A soft robot hand hangs from its arm on this piece, which holds the palm clear below the arm so that air lines can arch between them. The datum is the centre of its top face.

1. Above it lies a plate with a 12 mm bore, four M4 screws at 45° on a 22 mm circle, reaching 7.5 mm below the plate, and a 4 mm pin at 11 mm on +x, reaching 6 mm down.
2. Four screw heads, 10.5 mm across, sit on a 50 mm circle in the plate's underside and must stay reachable from below.
3. The palm's bracket is 17 mm wide and 38 mm high. Its flat back stands 17 mm from the axis on −x, centred 63 mm down. Two M5 screws enter 10 mm deep, 14 and 4.5 mm above that centre, and a 4 mm pin sits 10 mm below it.
4. Palm, fingers and load put about 2 N m on the bracket.
5. Five a year.

The screw heads leave a circle of 50 − 10.5 = 39.5 mm, so the post is 39 mm across. It is turned from 6061 bar in one chucking, with a spigot 2.5 mm high and 0.04 mm under its bore. The flat and the holes are milled afterwards.

At 17 mm from the axis the flat is 19 mm wide, enough for the 17 mm bracket, and takes only 2.5 mm off the round. It is 52 mm long, so the 38 mm bracket has 7 mm to spare at each end. The post's full length is 95 mm, which leaves a round end below the flat.

The M4 threads are 9.5 mm deep and the M5 threads 12 mm, both deeper than their screws reach. At 2 N m a solid bar of this size is hardly stressed. Its diameter serves the joints.

CAD program (CadQuery, mm):

```python
"""Post."""

import math
import cadquery as cq

PITCH = {2.5: 0.45, 3: 0.5, 4: 0.7, 5: 0.8, 6: 1.0}
DRILL_POINT = 140
LEAD_IN = 0.5
FIT = 0.04
PLATE_T = 6
POST_PCD = 22
POST_D, POST_L = 39, 95
SPIGOT_D, SPIGOT_H = 12, 2.5
FLAT_AT, FLAT_L = 17, 52
POST_TAP, POST_DRILL, CORE_TAP, CORE_DRILL = 9.5, 12, 12, 14.5
PIN_D = 4
PIN_DRILL = 7
PALM_Z = -69
CORE_SCREW_Z = (14, 4.5)
CORE_PIN_Z = -10


def turned(points):
    """Solid turned about the z axis, from the (radius, z) corners of half its section."""
    return cq.Workplane("XZ").polyline(points).close().revolve(360, (0, 0), (0, 1))


def blind_hole(d, depth, thread=None, thread_depth=0):
    """A drilled hole that goes down from z = 0, with its point and its thread."""
    point = d / 2 / math.tan(math.radians(DRILL_POINT / 2))
    mouth = [(thread / 2, 0), (thread / 2, -thread_depth), (d / 2, -thread_depth)] if thread else [(d / 2, 0)]
    return turned([(0, 0), *mouth, (d / 2, -depth), (0, -depth - point)]).val()


def drill(places, hole):
    """That hole at each place, ready to be cut."""
    return places.eachpoint(hole, useLocalCoordinates=True)


def tapped(size, thread_depth, depth):
    return blind_hole(size - PITCH[size], depth, size, thread_depth)


def post_profile():
    spigot, r = (SPIGOT_D - FIT) / 2, POST_D / 2
    return [(0, SPIGOT_H), (spigot - LEAD_IN, SPIGOT_H), (spigot, SPIGOT_H - LEAD_IN), (spigot, 0), (r - LEAD_IN, 0), (r, -LEAD_IN),
            (r, LEAD_IN - POST_L), (r - LEAD_IN, -POST_L), (0, -POST_L)]


# The flat faces -x, with its local x up the post
flat = cq.Plane(origin=(-FLAT_AT, 0, PALM_Z + PLATE_T), xDir=(0, 0, 1), normal=(-1, 0, 0))
top = cq.Plane.XY()

post = (
    turned(post_profile())
    .cut(cq.Workplane(flat).rect(FLAT_L, POST_D).extrude(POST_D))
    .cut(drill(cq.Workplane(top).polarArray(POST_PCD / 2, 45, 360, 4), tapped(4, POST_TAP, POST_DRILL)))
    .cut(drill(cq.Workplane(flat).pushPoints([(z, 0) for z in CORE_SCREW_Z]), tapped(5, CORE_TAP, CORE_DRILL)))
    .cut(drill(cq.Workplane(top).pushPoints([(POST_PCD / 2, 0)]), blind_hole(PIN_D, PIN_DRILL)))
    .cut(drill(cq.Workplane(flat).pushPoints([(CORE_PIN_Z, 0)]), blind_hole(PIN_D, PIN_DRILL)))
)

result = post
```
